- Stub shaft on one side of a robot's elbow. It carries the upper arm in the lower arm and, further out, a swinging rocker.
- Datum: the upper arm's middle, Z = 0, outward positive.
- Upper arm: a 70 mm socket from Z 64 to its face at 106, with an M20 thread behind it for a 120 mm screw.
- Elbow bearing: tapered, 70 × 110 × 25 mm, Z 126 to 151, then a 12 mm locknut M70 × 1.5. Seals: 80 mm bore at Z 114 to 121, and 65 mm at 165 to 175.
- Rocker: two tapered bearings, 50 mm bore, between Z 197 and 245, then an 11 mm locknut M50 × 1.5. Seal: 65 mm bore at Z 187 to 195.
- A cap closes the space at Z 268.
- Loads: 35 kN at the elbow bearing, 900 N m of tilt from the rocker.
- 300 a year.

The diameters must fall outward, so that each seal, bearing and nut passes over what lies beyond it: 80, 70, 65 and 50 mm. It is turned from tempered 42CrMo4, and the seats are ground.

The root, 69.95 mm, slides 40 mm into the socket. An 80 mm collar then lies on the arm's face and is also the inner seal's track. It ends at Z 121, 5 mm short of the bearing, so the locknut is free to set the preload.

One M20 screw down the middle clamps the shaft. Its head rests at Z 154, in a 33 mm bore that is open to the end, so it can be tightened from outside.

That bore weakens the 50 mm journal most: 900 N m on 9,940 mm³ is 91 MPa, low for this steel. The shaft ends at Z 257, clear of the cap.

The part in build123d (millimetres):

```python
"""Rocker shaft."""

import math
from collections import defaultdict, namedtuple
from build123d import *

STOCK = 3
BEARING_FIT = 0.01
SLIP = 0.05
Seat = namedtuple("Seat", "plane steps cored", defaults=(0,))  # steps: (diameter, depth), widest first
Facing = namedtuple("Facing", "plane d bore height", defaults=(0, STOCK + 2))  # d: a diameter, or length and width
Turning = namedtuple("Turning", "start outside inside edge", defaults=((), 0.5))  # (diameter, up to z) in turn


def polar(r, angle, about=(0, 0)):
    return about[0] + r * math.cos(math.radians(angle)), about[1] + r * math.sin(math.radians(angle))


def four(x, y, about=(0, 0)):
    return [(about[0] + i * x, about[1] + j * y) for i, j in ((1, 1), (-1, 1), (-1, -1), (1, -1))]


def pilot(holes):
    """Diameter and full depth of the drill that comes first."""
    if holes.kind == "tap":
        return round(holes.d - holes.pitch + 0.001, 1), holes.depth + 2 * holes.pitch
    if holes.kind == "ream":
        return (holes.d - 0.2 if holes.d <= 13 else math.ceil(holes.d * 2 - 1) / 2), holes.depth + holes.run_out
    return holes.d, holes.depth


def flat_drill(d):
    return d > 25


def spun(profile, plane=Plane.XY):
    """A solid of revolution about the plane's normal, from (radius, height) or (radius, height, fillet)."""
    with BuildPart() as part:
        with BuildSketch(Plane.XZ) as section:
            if any(len(p) > 2 for p in profile):
                add(belt(corners([(*p, 0)[:3] for p in profile])))
            else:
                Polygon(*[p for p, q in zip(profile, profile[1:] + profile[:1]) if math.dist(p, q) > 1e-6], align=None)
        revolve(section.sketch, Axis.Z)
    return plane.location * part.part


def corners(points):
    """The circles that round a polygon's corners (x, y, radius)."""
    if sum(a[0] * b[1] - a[1] * b[0] for a, b in zip(points, points[1:] + points[:1])) < 0:
        points = points[::-1]
    circles = []
    for before, (x, y, r), after in zip(points[-1:] + points[:-1], points, points[1:] + points[:1]):
        u, v = ((Vector(p[:2]) - Vector(x, y)).normalized() for p in (before, after))
        centre = Vector(x, y) + (u + v) * (r / u.cross(v).length if r else 0)
        circles.append((centre.X, centre.Y, math.copysign(r, v.cross(u).Z)))
    return circles


def belt(circles, grow=0):
    """The outline drawn tight round circles (x, y, radius), anticlockwise; a negative radius is a hollow."""
    wheels = [(Vector(x, y), r + grow) for x, y, r in circles]
    pairs = list(zip(wheels, wheels[1:] + wheels[:1]))
    normals = [math.degrees(math.atan2((b - a).Y, (b - a).X) - math.acos((p - q) / (b - a).length)) for (a, p), (b, q) in pairs]
    edges = []
    for ((a, p), (b, q)), comes, goes in zip(pairs, normals[-1:] + normals[:-1], normals):
        wrap = (goes - comes) % 360 if p > 0 else -((comes - goes) % 360)
        if p:
            edges.append(Edge.make_three_point_arc(*(a + Vector(polar(p, comes + wrap * t)) for t in (0, 0.5, 1))))
        edges.append(Edge.make_line(a + Vector(polar(p, goes)), b + Vector(polar(q, goes))))
    return Face(Wire(edges))


def prism(circles, z0, z1, plane=Plane.XY):
    return plane.location * Solid.extrude(Pos(0, 0, z0) * belt(circles), (0, 0, z1 - z0))


def contour(start, steps, edge, way=1):
    """The (radius, z) outline of stepped diameters, each outer corner chamfered; way is -1 in a bore."""
    points, radii = [], [d / 2 for d, _ in steps]
    for k, (r, (_, end)) in enumerate(zip(radii, steps)):
        inner_edge = 0 if way < 0 and r < 17 else edge  # the steps of narrow bores are drilled
        cuts = [min(inner_edge, max(way * (r - radii[n]) / 2, 0)) if 0 <= n < len(radii) else edge for n in (k - 1, k + 1)]
        a, b = (c if r and c >= 0.2 else 0 for c in cuts)
        points += [(r - way * a, start), (r, start + a), (r, end - b), (r - way * b, end)]
        start = end
    return [p for p, q in zip(points, points[1:] + [None]) if p != q]


def turned(t):
    """A turned body along Z."""
    inside = t.inside or [(0, t.outside[-1][1])]
    return spun(contour(t.start, t.outside, t.edge) + contour(t.start, inside, t.edge, -1)[::-1])


def sleeve(d, bore, z0, z1):
    return spun([(bore / 2, z0), (d / 2, z0), (d / 2, z1), (bore / 2, z1)])


def machine(*cuts):
    """Takes faces, seats and holes out of the piece that is being built."""
    waste = defaultdict(list)
    for cut in cuts:
        if isinstance(cut, Facing) and isinstance(cut.d, tuple):
            tools = [prism([(*p, 0) for p in four(cut.d[0] / 2, cut.d[1] / 2)], 0, cut.height, cut.plane)]
        elif isinstance(cut, Facing):
            tools = [cut.plane.location * sleeve(cut.d, cut.bore, 0, cut.height)]
        elif isinstance(cut, Seat):
            r, tops = cut.steps[0][0] / 2, [0.5] + [depth for _, depth in cut.steps]
            walls = [p for (d, depth), top in zip(cut.steps, tops) for p in ((d / 2, -top), (d / 2, -depth))]
            tools = [spun([(0, STOCK), (r, STOCK), (r, 0.01), (r + 0.51, 0.01), *walls, (0, -tops[-1])], cut.plane)]
        else:
            d, depth = pilot(cut)
            mouth, sunk = cut.sink or (cut.d, 0)
            point = 0 if flat_drill(d) else 0.3 * d
            shoulder = [(mouth / 2, -sunk), (cut.d / 2, -sunk)] if sunk else []
            hole = spun([(0, 2), (mouth / 2, 2), *shoulder, (cut.d / 2, -cut.depth), (d / 2, -cut.depth), (d / 2, -depth), (0, -depth - point)])
            tools = [cut.plane.location * Pos(*p) * hole for p in cut.points]
        waste[type(cut)] += tools
    for tools in waste.values():
        add(tools, mode=Mode.SUBTRACT)


ELBOW_SHOULDER, CAGE_ROOM, ELBOW_SEAL = 126, 5, (80, 100, 7)  # the cage stands out beyond the cup's back face
UPPER_HUB_HALF = 106
RELIEF = 3.15  # groove at the end of a thread


def thread_end(d, start, end):
    return [(d - 2.6, start + RELIEF), (d, end)]


def drilled(turning, *holes):
    with BuildPart() as part:
        add(turned(turning))
        machine(*holes)
    return part.part


ELBOW_SCREW_SEAT = 154
ELBOW_STEPS = [(70 - SLIP, UPPER_HUB_HALF), (ELBOW_SEAL[0], ELBOW_SHOULDER - CAGE_ROOM), (70 + BEARING_FIT, 146), *thread_end(70, 146, 164)]
ROCKER_SHAFT = Turning(66, [*ELBOW_STEPS, (65, 197), (50 + BEARING_FIT, 240), *thread_end(50, 240, 257)], [(22, ELBOW_SCREW_SEAT), (33, 257)], 1)

result = drilled(ROCKER_SHAFT)
```
